A jigsaw blade is pushed backward by the work. This part stands behind it, takes that force, and keeps the blade from wandering sideways.

Datum: the axle's centre.

- Axle: 3.94 mm across, fixed, running across the saw.
- Fork: cheeks 5.0 mm apart at the roof, which is 6.5 mm above the centre, and 5.6 mm apart at the axle.
- The sole is 9.4 mm below; nothing may reach it.
- Blade: its back edge passes 3.7 mm ahead, 1.2 mm thick there. It moves 18 mm up and down, 50 times a second.
- Force from the blade: 185 N.
- Fine wood dust, and hardly any grease.

One is fitted to each saw, 100,000 a year.

A fixed pad would be rubbed by the blade's back at every stroke, so the support rolls. A hard blade edge running on it calls for a hard wheel: bearing steel 100Cr6, turned from bar, hardened to 60 HRC and blackened.

The wheel is 12 mm across with a groove 1.6 mm wide and 2.5 deep. The groove's bottom is 3.5 mm from the centre, which leaves 0.2 mm to the blade's back when there is no push. The flanges overlap the blade by 2.3 mm and give it 0.2 mm a side, so it is guided without being pinched.

The width of 4.6 mm leaves 0.4 mm at the fork's narrow top and makes each flange 1.5 mm thick. The 4 mm bore is ground after hardening. Its pressure on the axle is 185/(4 × 4.6) = 10 MPa, which hard steel bears at rest. But the blade runs at 2 × 18 × 50 = 1800 mm/s on average, so the bore slides on the axle at 1.8 × 2/3.5 = 1.0 m/s. Together that is several times what even an oil-filled bronze bush stands for long, so the wheel can't run dry under the full push, and bears it only briefly. Bore and axle must be greased at assembly. Dust soaks up that little grease, so the saw's manual must also ask for a drop of oil on the axle now and then; wear in dust is to be tested. Under the groove 1.5 mm of steel remains.

The model, in CadQuery:

```python
"""Guide wheel."""

import cadquery as cq

GUIDE_D, GUIDE_W, GUIDE_BORE, GROOVE = 12, 4.6, 4, (7, 1.6)


def spun(profile):
    """A body of revolution about Z; the profile is (radius, z)."""
    return cq.Workplane("XZ").polyline(profile).close().revolve(360, (0, 0), (0, 1))


r, w, (root, gap) = GUIDE_D / 2, GUIDE_W / 2, (v / 2 for v in GROOVE)

result = spun([(GUIDE_BORE / 2, -w), (r, -w), (r, -gap), (root, -gap), (root, gap), (r, gap), (r, w), (GUIDE_BORE / 2, w)])
```
